This floor of a car's window switch block holds its pins and contacts. x runs from the block's end, y from its middle line, z from the housing's rim (mm).

- Pins: 3.2 across, knurled necks 2.6 by 2.0, shoulders at z = 0.3; x = 13, 25, 51, 63 at y = ±9; (78.6, ±5.3), ground and supply; (101.5, 11). Each bears 60 N.
- Socket key: 11 by 18 at (90.5, 0), down to z = -11.2; root shoulder 22.6 wide, 1.5 high.
- Housing: inside 106.9 by 40.9; windows 6.5 by 3.5 from z = 3.4 at x = 19, 57, 91, both sides; stops at z = 9.
- Copper bars reaching y = ±18.5: undersides z = 5 at x = 13, 25, 51, 63, and z = 7.2 at x = 8.2, 29.8, 46.2, 67.8. Their 1.6 holes alternate between y = ±4.4, starting at + on the lower bars and at - on the upper.
- Eight contact supports: 1.9 holes beside the motor pins, y = ±13, must not turn.
- Lockout plate rests at (97.4, 11), z = 4.8; its support lies on the floor there, with a 1.9 hole. A contact rivet's tail, 2.0 across and 0.5 high, sticks out under the copper that lies on the floor at (87.8, 11).
- Drips drain at the -y edge; 85 °C. Yearly: 100,000.

PBT-GF30 stays stiff at 85 °C beside warm copper and can be heat-staked. The tray is injection moulded and parted at the barbs' catch faces, z = 3.4, so six barbs need no slide.

The floor is 2.0 mm thick, as long as a pin's neck. Its holes are 2.58 mm for a 2.6 neck: 0.8 % of stretch, which a glass-filled plastic bears, while the knurl still bites. A pin's shoulder presses on 2.8 mm², 21 MPa at 60 N.

Four pillars carry each copper bar, 32 in all, so that contact forces don't bend it. One pillar a bar ends in a 1.4 mm stud, staked over the copper. Pegs of 2.0 mm are tight in the supports' 1.9 holes and stop them turning. A taller peg bears the lockout plate.

The key block is cored to walls of 1.5 mm, 1.7 at the root, to avoid sinks. A hollow open at the top would have no drain and keep up to about 1.5 cm³ of drips, so the block is cored from below, 8 by 15 mm and up to z = 0.3: the floor closes over it, 2.0 mm thick, and the drips run on to the slots. Four slots of 8 by 1.5 mm drain the floor, three of them at the low edge. A rib 3.5 mm high parts the supply and ground conductors.

The part in CadQuery (millimetres):

```python
"""Base."""

import cadquery as cq
from math import cos, radians, sin, tan

DRAFT, INSIDE_R = 0.6, 0.5
PLAY, SIDE_PLAY = 0.25, 0.2  # moulded running fits
LENGTH = 110
WIDTH = 44
WALL = 1.5
BAYS = (19, 57)  # x of the rockers' pivots
ROW_Y = 11
LOCK_X = 91
CATCH_Z = 3.4
LEDGE_Z = 9  # the housing's stops hold the base when the socket is pushed on
BASE_GAP, BASE_WALL = 0.15, 1.2
FACE_Z, FLOOR_Z, RIM_Z, RIM_W, RIB_W = 0.3, 2.3, -0.4, 1.7, 3
BARB_W, BARB_H, BARB = 5, 3, 0.75
KEY_X, KEY_L, KEY_W, KEY_Z, KEY_STEP, KEY_STEP_Z = 90.5, 11, 18, -11.2, 2.3, -1.2
PIN_DX = 6
PIN_Y = 9
FEED_X, FEED_Y = 78.6, 5.3  # ground pin at -y, supply pin at +y
OUTLET_X = 101.5  # the lockout's pin
NECK_D = 2.6
NECK_PRESS = 0.02
TAIL_D = 1.8
PEG_PRESS = 0.1  # a peg of the base in its support
PILLAR_D, STUD_Y, PILLAR_Y = 2.4, 4.4, 17.3  # four pillars carry each bar; one of the inner two has a stud
STUD_D = 1.4
STUD_HEAD_D = 2.4
STUD_HEAD_H = 0.7
DRAINS = ((38, -1), (73, -1), (101, -1), (101, 1))  # x, side: slots in the floor along the rim that lies lowest in the door, and by the lockout
DRAIN_L, DRAIN_W = 8, 1.5
BARRIER_L, BARRIER_H = 11, 3.5  # rib between the supply and ground legs
SPRUE_AT, SPRUE_D, SPRUE_Z, SPRUE_DRAFT = (41.5, -8), 3, 10, 1  # the sprue's stub stands free in the tray, clear of the housing
CAP_DRAFT = 2
LANE = 3.5
T = 0.6
CORNER = 0.3
SLACK = 0.1
GROUND_X, GROUND_Z, SUPPLY_X, SUPPLY_Z = 6, 5, 10.8, 7.2  # bars: from the pivot, underside
SPINE_END = 73.6
TIP_D = 2.8
TIP_H = 0.8
TIP_CROWN = 0.2
SET_H = 0.5
LOCK_FULCRUM_X, LOCK_ARM, LOCK_REST = 91.9, 4.5, 5.5  # from the fulcrum to contact and peg
LOCK_SHUT = 16
LOCK_OPEN = -9


def slope(angle):
    return tan(radians(angle))


def turned(angle, x, z):
    a = radians(angle)
    return x * cos(a) + z * sin(a), z * cos(a) - x * sin(a)


PIN_HOLE_D = TAIL_D + SLACK
BASE_INSET = WALL + BASE_GAP + CATCH_Z * slope(DRAFT)
BASE_L, BASE_W = LENGTH - 2 * BASE_INSET, WIDTH - 2 * BASE_INSET
CROWN_R = (TIP_D ** 2 / 4 + TIP_CROWN ** 2) / (2 * TIP_CROWN)
LOCK_CROWN = turned(-LOCK_SHUT, -LOCK_ARM, CROWN_R - TIP_H)  # centre of the lockout's moving contact, from the fulcrum
LOCK_FULCRUM_Z = FLOOR_Z + T + TIP_H - CROWN_R + 2 * CROWN_R * cos(radians(LOCK_SHUT / 2)) - LOCK_CROWN[1]
ROCKERS = [(x, y) for x in BAYS for y in (-ROW_Y, ROW_Y)]
POLES = [(x, y + way * LANE, way) for x, y in ROCKERS for way in (1, -1)]
MOTOR_PINS = [(x + dx, y * PIN_Y / ROW_Y) for x, y in ROCKERS for dx in (-PIN_DX, PIN_DX)]
PINS = [*MOTOR_PINS, (OUTLET_X, ROW_Y), (FEED_X, -FEED_Y), (FEED_X, FEED_Y)]
FOOT_HOLES = [(-PIN_DX, PIN_Y - ROW_Y - LANE), (-PIN_DX, ROW_Y - PIN_Y - LANE)]  # one for the pin, one for a peg
PEGS = [(x - way * PIN_DX, y + way * FOOT_HOLES[abs(y) > ROW_Y][1]) for x, y, way in POLES]
GROUND_BARS, SUPPLY_BARS = ([x + dx for x in BAYS for dx in (-reach, reach)] for reach in (GROUND_X, SUPPLY_X))
GROUND_STUDS, SUPPLY_STUDS = ([(x + way * dx, way * STUD_Y) for x in BAYS for way in (1, -1)] for dx in (-GROUND_X, SUPPLY_X))
LOCK_TIP = (LOCK_FULCRUM_X + LOCK_CROWN[0] + 2 * CROWN_R * sin(radians(LOCK_SHUT / 2)), ROW_Y)


def rounded(length, width, radius):
    return cq.Sketch().rect(length, width).vertices().fillet(radius)


def add_stakes(body, places, z, shank_d, head_d, head_h, staked):
    """Shanks through a strip that lies at z, with their heads or as long as they are before staking."""
    shank_h = T if staked else T + head_h * (head_d / shank_d) ** 2
    body = body.union(cq.Workplane(origin=(0, 0, z)).pushPoints(places).circle(shank_d / 2).extrude(shank_h))
    if staked:
        body = body.union(cq.Workplane(origin=(0, 0, z + T)).pushPoints(places).circle(head_d / 2).extrude(head_h))
    return body


staked = True

parting = rounded(BASE_L, BASE_W, 0.6)
base = cq.Workplane(origin=(LENGTH / 2, 0, CATCH_Z)).placeSketch(parting).extrude(LEDGE_Z - PLAY - CATCH_Z, taper=DRAFT)
base = base.union(
    cq.Workplane(origin=(LENGTH / 2, 0, CATCH_Z)).placeSketch(parting).extrude(-(CATCH_Z - RIM_Z), taper=DRAFT)
)
tray = (
    cq.Workplane(origin=(LENGTH / 2, 0, FLOOR_Z))
    .placeSketch(rounded(BASE_L - 2 * BASE_WALL, BASE_W - 2 * BASE_WALL, 0.6))
    .extrude(LEDGE_Z, taper=-DRAFT)
    .faces("<Z")
    .edges()
    .fillet(INSIDE_R)
)
base = base.cut(tray)

# a low rim and two ribs on the connector face
face = (
    cq.Sketch()
    .rect(BASE_L - 2 * RIM_W, BASE_W - 2 * RIM_W)
    .push([(x - LENGTH / 2, 0) for x in BAYS])
    .rect(RIB_W, WIDTH, mode="s")
)
base = base.cut(
    cq.Workplane(origin=(LENGTH / 2, 0, RIM_Z)).placeSketch(face).extrude(FACE_Z - RIM_Z, taper=CAP_DRAFT)
)

# barbs
y = BASE_W / 2
for x in (*BAYS, LOCK_X):
    barb = (
        cq.Workplane("YZ", origin=(x, 0, 0))
        .polyline([
            (y - 0.5, CATCH_Z),
            (y + BARB, CATCH_Z),
            (y + BARB - 0.1, CATCH_Z + 1),
            (y - 0.2, CATCH_Z + BARB_H),
            (y - 0.5, CATCH_Z + BARB_H),
        ])
        .close()
        .extrude(BARB_W / 2, both=True)
    )
    base = base.union(barb).union(barb.mirror("XZ"))

# key block
base = base.union(
    cq.Workplane(origin=(KEY_X, 0, KEY_Z))
    .placeSketch(rounded(KEY_L, KEY_W, 0.3))
    .extrude(FACE_Z - KEY_Z, taper=-DRAFT)
)
step_top = KEY_W / 2 + KEY_STEP
step_bottom = step_top - (FACE_Z - KEY_STEP_Z) / slope(30)
base = base.union(
    cq.Workplane("YZ", origin=(KEY_X, 0, 0))
    .polyline([(-step_top, FACE_Z), (-step_bottom, KEY_STEP_Z), (step_bottom, KEY_STEP_Z), (step_top, FACE_Z)])
    .close()
    .extrude(KEY_L / 2, both=True)
)

# cored out from below, so that the floor closes over it and no drips stay
base = base.cut(
    cq.Workplane(origin=(KEY_X, 0, KEY_Z))
    .placeSketch(rounded(KEY_L - 2 * WALL, KEY_W - 2 * WALL, 0.6))
    .extrude(FACE_Z - KEY_Z, taper=DRAFT)
)
base = base.cut(cq.Workplane().pushPoints(PINS).circle((NECK_D - NECK_PRESS) / 2).extrude(LEDGE_Z, both=True))

# drains
base = base.cut(
    cq.Workplane(origin=(0, 0, FACE_Z))
    .pushPoints([(x, side * (BASE_W / 2 - RIM_W - SLACK - DRAIN_W / 2)) for x, side in DRAINS])
    .slot2D(DRAIN_L, DRAIN_W)
    .extrude(FLOOR_Z, taper=-DRAFT)
)

# barrier
base = base.union(
    cq.Workplane(origin=(SPINE_END + T + BARRIER_L / 2, 0, FLOOR_Z))
    .slot2D(BARRIER_L, BASE_WALL)
    .extrude(BARRIER_H, taper=DRAFT)
)

# the sprue's stub
base = base.union(
    cq.Workplane(origin=(*SPRUE_AT, FLOOR_Z)).circle(SPRUE_D / 2).extrude(SPRUE_Z - FLOOR_Z, taper=SPRUE_DRAFT)
)

# room for a rivet's tail
base = base.cut(
    cq.Workplane(origin=(*LOCK_TIP, FLOOR_Z)).circle(TIP_D / 2 + SIDE_PLAY).extrude(SET_H + PLAY, both=True)
)

# the open lockout plate lies on its peg
base = base.union(
    cq.Workplane(origin=(LOCK_FULCRUM_X + LOCK_REST, ROW_Y, FLOOR_Z))
    .circle(TAIL_D / 2)
    .extrude(LOCK_FULCRUM_Z + (LOCK_REST + TAIL_D / 2) * slope(LOCK_OPEN) - FLOOR_Z)
)

# each support is pressed onto a peg, so that it can't turn
base = base.union(
    cq.Workplane(origin=(0, 0, FLOOR_Z))
    .pushPoints(PEGS)
    .circle((PIN_HOLE_D + PEG_PRESS) / 2)
    .extrude(2 * T)
    .faces(">Z")
    .edges()
    .chamfer(CORNER)
)

for bars, studs, z in ((GROUND_BARS, GROUND_STUDS, GROUND_Z), (SUPPLY_BARS, SUPPLY_STUDS, SUPPLY_Z)):
    base = base.union(
        cq.Workplane(origin=(0, 0, FLOOR_Z))
        .pushPoints([(x, side * y) for x in bars for y in (STUD_Y, PILLAR_Y) for side in (-1, 1)])
        .circle(PILLAR_D / 2)
        .extrude(z - FLOOR_Z, taper=DRAFT)
    )
    base = add_stakes(base, studs, z, STUD_D, STUD_HEAD_D, STUD_HEAD_H, staked)

result = base
```
